Design the car-side half of a mecanum wheel's hub. Datum: the wheel's middle plane on its axis, z toward the car.

- Nine steel pins, 2 × 45 mm, have their middles on a 35.5 mm radius at z = 0. They stand square to that radius and at 45° to the axle. Seen from the car, their near ends lean clockwise. Your half holds these ends, and must keep the pins in place while the other half is fitted.
- Rollers 40.6 mm long turn on the pins.
- The other half has three 4.7 mm bosses on a 19.5 mm radius, in line with every third pin's middle, entering yours by 0.6 mm, for 2.2 mm screws.
- The axle ends in a hexagon from z = 12 to 2, 6.3 mm across flats narrowing to 6.1, with a central 2.6 mm screw.
- A fixed 12 mm bearing nose comes to z = 12.4. Stay below z = 26 elsewhere.

Load is up to 20 N, torque 0.17 N m. We need 100,000 a year.

Nine slanting seats would be slow to machine, so this is an ABS moulding, and every seat must open along the mould's pull.

Each petal has a lug square to its roller, 0.3 mm from the roller's end and 3.3 mm thick. The pin's seat is a slot open toward the other half. It is 1.92 mm wide for a 2 mm pin, so it grips, and a funnel guides the pin in. The slot stops short of the lug's back, which traps the pin endways.

A drum of 25.6 mm radius ties the petals together. A 1.8 mm web joins it to the nave, with three ribs.

The hexagonal socket is 10 mm deep and tapers with the axle. At 0.17 N m its flats see about 1.5 MPa on average. The nave ends at z = 12, clear of the bearing nose by 0.4 mm, so the bearing can reach inside the wheel.

Shallow 4.8 mm seats centre the other half's bosses before the screws go in.

CAD program (CadQuery, mm):

```python
"""Inner hub B."""

import cadquery as cq
from math import acos, atan2, cos, degrees, hypot, radians, sin, sqrt, tan

DRAFT = 1
FINE_DRAFT = 0.6
LEAD_IN = 0.3
SCREW_HOLE = 2.4
BOSS = 5
SPIGOT = 0.6
ROLLERS, ROLLER_ORBIT, ROLLER_ANGLE = 9, 35.5, 45
CORE_L = 40.6
ROLLER_PIN = (2, 45)
PIN_GRIP = 1.92
PIN_FUNNEL = (0.8, 1.2)
HUB_FACE, HUB_PLATE, DRUM_R, DRUM_WALL = 21.5, 1.8, 25.6, 1.4
LUG_GAP, LUG_T, LUG_R, LUG_Y = 0.3, 3.3, 3.9, 15.7
VALLEY_X, STAR_POINT, RIDGE_END, PETAL_FOOT = 22.7, (34, 10), (36.5, 20.3), 8
HUB_SCREW_R, HUB_SCREWS = 19.5, 3
AXLE_HEX = 6
AXLE_HEX_L = 10
HUB_WEB = 2
PLAY = 0.2


def polar(r, angle, about=(0, 0)):
    return about[0] + r * cos(radians(angle)), about[1] + r * sin(radians(angle))


def turned(point, angle):
    return polar(hypot(*point), degrees(atan2(point[1], point[0])) + angle)


HUB_BOSSES = [polar(HUB_SCREW_R, k * 360 / HUB_SCREWS) for k in range(HUB_SCREWS)]


def prism(points, direction):
    """Extrudes a polygon of points in space along a vector."""
    wire = cq.Wire.makePolygon(points, close=True)
    return cq.Workplane(obj=cq.Solid.extrudeLinear(wire, [], cq.Vector(*direction)))


def tangent(a, b):
    """The direction in which the outer tangent from circle a to circle b, each (x, y, radius), touches them."""
    return degrees(atan2(b[1] - a[1], b[0] - a[0]) - acos((a[2] - b[2]) / hypot(b[0] - a[0], b[1] - a[1])))


def hub_outline():
    """Nine saw teeth, each rounded about a roller's pin."""
    pitch, lug = 360 / ROLLERS, (ROLLER_ORBIT, LUG_Y, LUG_R)
    start, end = tangent((*STAR_POINT, 0), lug), tangent(lug, (*turned(STAR_POINT, pitch), 0))
    sweep = (end - start) % 360
    outline = cq.Workplane("XY", origin=(0, 0, PETAL_FOOT)).moveTo(*STAR_POINT)
    for k in range(ROLLERS):
        centre = turned(lug[:2], k * pitch)
        first, middle, last = (polar(LUG_R, start + k * pitch + part * sweep, centre) for part in (0, 0.5, 1))
        outline = outline.lineTo(*first).threePointArc(middle, last).lineTo(*turned(STAR_POINT, (k + 1) * pitch))
    return outline.close().extrude(HUB_FACE - PETAL_FOOT, taper=DRAFT)


def hub_star(seat):
    """The flat star with its petals: a lug square to each roller, and a facet from it to the next point."""
    pitch, lug_face = 360 / ROLLERS, CORE_L / 2 + LUG_GAP
    lug_back = (lug_face + LUG_T) * sqrt(2)
    on_lug = lambda x, y: cq.Vector(x, y, lug_back - y)
    valley, point = on_lug(VALLEY_X, lug_back - HUB_FACE), cq.Vector(*turned(STAR_POINT, pitch), HUB_FACE)
    ridge = valley + (on_lug(*RIDGE_END) - valley) * 1.6
    lug = [on_lug(VALLEY_X - 1, STAR_POINT[1]), on_lug(ridge.x, STAR_POINT[1]), ridge, valley, on_lug(VALLEY_X - 1, valley.y)]
    facet = [valley, ridge, valley + (point - valley) * 1.1]
    pin, tip = ROLLER_PIN[0] / 2 + 0.05, ROLLER_PIN[1] / 2 + PLAY
    notch = [turned(corner, ROLLER_ANGLE) for corner in ((lug_face - 2, pin), (tip, pin), (tip, -pin))]
    (flare, deep), mouth = PIN_FUNNEL, cq.Vector(ROLLER_ORBIT, *turned((lug_face, -0.7), ROLLER_ANGLE))
    half = [(seat / 2 + flare, -1), (seat / 2 + flare, 0), (seat / 2, deep)]
    funnel = [mouth + cq.Vector(side * x, 0, z) for side in (-1, 1) for x, z in half[::side]]
    reach = notch[2][0] + flare / 2 - mouth.y

    # the pin's seat opens toward the other half through a funnel
    pin_seat = (
        cq.Workplane("YZ", origin=(ROLLER_ORBIT - seat / 2, 0, 0))
        .polyline(notch + [(notch[2][0], PETAL_FOOT), (notch[0][0], PETAL_FOOT)])
        .close()
        .extrude(seat)
    )
    petal = (
        prism(lug, (0, 0, -LUG_T * sqrt(2)))
        .union(prism(facet, (0, 0, -HUB_PLATE - 0.4)))
        .cut(pin_seat)
        .cut(prism(funnel, (0, reach, -reach)))
        .val()
    )
    petals = cq.Workplane("XY").polarArray(0, 0, 360, ROLLERS).eachpoint(lambda loc: petal.moved(loc))

    corners = [turned(corner, k * pitch) for k in range(ROLLERS) for corner in (STAR_POINT, (valley.x, valley.y))]
    return (
        cq.Workplane("XY", origin=(0, 0, HUB_FACE - HUB_PLATE))
        .polyline(corners)
        .close()
        .extrude(HUB_PLATE)
        .union(petals)
        .intersect(hub_outline())
        .cut(cq.Workplane("XY").circle(DRUM_R - 1).extrude(HUB_FACE))
    )


def make_inner_hub_a():
    slope, shoulder, nave = HUB_FACE * tan(radians(FINE_DRAFT)), HUB_WEB + AXLE_HEX_L, AXLE_HEX / 2 + 2.5
    # drum, web and nave, which is short so that the axle's bearing reaches into the wheel
    drum = (
        cq.Workplane("XZ")
        .polyline([
            (DRUM_R - slope, 0),
            (DRUM_R, HUB_FACE),
            (DRUM_R - DRUM_WALL, HUB_FACE),
            (DRUM_R - DRUM_WALL - slope, HUB_PLATE),
            (nave, HUB_PLATE),
            (nave - slope / 2, shoulder),
            (1.4, shoulder),
            (1.4, 0),
        ])
        .close()
        .revolve(360, (0, 0, 0), (0, 1, 0))
    )
    ribs = (
        cq.Workplane("XY", origin=(0, 0, HUB_PLATE))
        .polarArray((DRUM_R + 3.5) / 2, 180 / HUB_SCREWS, 360, HUB_SCREWS)
        .rect(DRUM_R - 5.5, 1.3)
        .extrude(shoulder - 2 - HUB_PLATE, taper=FINE_DRAFT)
    )

    top = cq.Workplane("XY", origin=(0, 0, shoulder))
    across_flats = AXLE_HEX + 0.1 + 2 * AXLE_HEX_L * tan(radians(FINE_DRAFT))
    axle_hex = top.polygon(6, across_flats * 2 / sqrt(3)).extrude(-AXLE_HEX_L, taper=FINE_DRAFT)
    axle_r = AXLE_HEX / 2 + 0.3 + LEAD_IN
    axle_lead_in = cq.Workplane(
        obj=cq.Solid.makeCone(axle_r - LEAD_IN - 0.1, axle_r, LEAD_IN + 0.1, cq.Vector(0, 0, shoulder - LEAD_IN - 0.1))
    )

    bosses = cq.Workplane("XY").pushPoints(HUB_BOSSES)
    seat_d = BOSS - 0.2
    return (
        hub_star(PIN_GRIP)
        .union(drum)
        .union(ribs)
        .cut(axle_hex)
        .cut(bosses.circle(seat_d / 2).extrude(SPIGOT))
        .cut(bosses.circle(seat_d / 2 + LEAD_IN).extrude(LEAD_IN + 0.1, taper=45))
        .cut(bosses.circle(SCREW_HOLE / 2).extrude(HUB_PLATE))
        .cut(axle_lead_in)
    )


result = make_inner_hub_a().mirror("YZ")
```
